A robot's counterbalance is an oil cylinder that pulls against two gas accumulators. This part forms the rod end of the cylinder and connects the oil.

- Barrel: 75 mm outside, 60 mm bore, joined permanently to one face.
- Rod gland on the opposite face: 60 mm spigot, 14 mm long, with six M8 screws on an 84 mm circle.
- Two accumulators, 146 mm in diameter, lie alongside the barrel, one on each side. Each has an M16 × 1.5 stud 12 mm long.
- A gauge and a filling valve, both M12 × 1.5, face the same way, square to the plane of the accumulators.
- A rupture disc in an M16 × 1.5 plug.
- Oil at 180 bar, 250 bar at most; 0.77 l/s in total.
- 200 a year.

All the oil paths fit in one milled block of S355, which welds well to the barrel. It has an 8 mm deep socket for that.

The accumulators need 73 + 37.5 = 110.5 mm from the axis to clear the barrel. I place them at 114 mm, on ears 48 mm wide. A 12 mm gallery runs in from each end to the bore and meets every port on its side. At half the flow each, the oil moves at 3.4 m/s. The gallery mouths are threaded M16 × 1.5: one takes the rupture disc, the other a plug.

The 45 mm height stacks up from the ports. Accumulator threads take 15 mm, the gallery lies from 16 to 28 mm, and the gland's spigot ends at 31 mm.

Round the bore the body is 108 mm in diameter. At 250 bar, away from the holes, its hoop stress is 25 × (54² + 30²) / (54² − 30²) = 47 MPa.

The model, in CadQuery:

```python
"""Balance manifold."""

import math
import cadquery as cq

UP = (0, 0, 1)
DOWN = (0, 0, -1)
FRONT = (1, 0, 0)
SIDES = (-1, 1)
LEAD_IN = 1
POINT = 0.3  # length of a drill's point, in diameters

BALANCE_BORE = 60
BARREL_D = 75
MANIFOLD_T = 45
MANIFOLD_R = 54
MANIFOLD_EAR = (24, 146)
BARREL_SOCKET = 8
ACCUMULATOR_Y, GALLERY_Z = 114, 22
GAUGE_PORT, FILL_PORT = (-MANIFOLD_EAR[0], 76, GALLERY_Z), (-MANIFOLD_EAR[0], -70, GALLERY_Z)
GLAND_SCREWS = [(42 * math.cos(math.radians(60 * k)), 42 * math.sin(math.radians(60 * k))) for k in range(6)]


def spun(profile):
    """The solid that an outline of (radius, z) sweeps about z."""
    return cq.Workplane("XZ").polyline(profile).close().revolve(360, (0, 0, 0), (0, 1, 0))


def drill(body, at, along, d, depth):
    bit = spun([(0, -3), (d / 2, -3), (d / 2, depth), (0, depth + POINT * d)])
    return body.cut(cq.Workplane(obj=bit.val().moved(cq.Plane(at, normal=along).location)))


def tapped(body, at, along, size, thread, pitch):
    d = round(size - pitch, 2)
    depth = thread + math.ceil(3 * pitch)
    bit = spun([
        (0, -3), (size / 2, -3), (size / 2, thread), (d / 2, thread),
        (d / 2, depth), (0, depth + POINT * d),
    ])
    return body.cut(cq.Workplane(obj=bit.val().moved(cq.Plane(at, normal=along).location)))


def make_balance_manifold():
    manifold = (
        cq.Workplane("XY")
        .box(2 * MANIFOLD_EAR[0], 2 * MANIFOLD_EAR[1], MANIFOLD_T, centered=(True, True, False))
        .edges("|Z").fillet(8)
        .union(cq.Workplane("XY").circle(MANIFOLD_R).extrude(MANIFOLD_T))
        .edges("|Z").filter(lambda e: 1 < abs(e.Center().y) < MANIFOLD_R).fillet(12)
    )

    # bore with its lead-in, and the barrel's socket
    r = BALANCE_BORE / 2
    manifold = manifold.cut(spun([
        (0, 0), (r, 0), (r, MANIFOLD_T - LEAD_IN),
        (r + LEAD_IN + 0.2, MANIFOLD_T + 0.2), (0, MANIFOLD_T + 0.2),
    ]))
    manifold = manifold.cut(cq.Workplane("XY").circle((BARREL_D + 0.3) / 2).extrude(BARREL_SOCKET))

    for x, y in GLAND_SCREWS:
        manifold = tapped(manifold, (x, y, MANIFOLD_T), DOWN, 8, 15, 1.25)
    for port in (GAUGE_PORT, FILL_PORT):
        manifold = tapped(manifold, port, FRONT, 12, 17, 1.5)
    for side in SIDES:
        end, inward = (0, side * MANIFOLD_EAR[1], GALLERY_Z), (0, -side, 0)
        manifold = tapped(manifold, (0, side * ACCUMULATOR_Y, 0), UP, 16, 15, 1.5)
        manifold = tapped(manifold, end, inward, 16, 14, 1.5)
        manifold = drill(manifold, end, inward, 12, MANIFOLD_EAR[1] - 27)
    return manifold


result = make_balance_manifold()
```
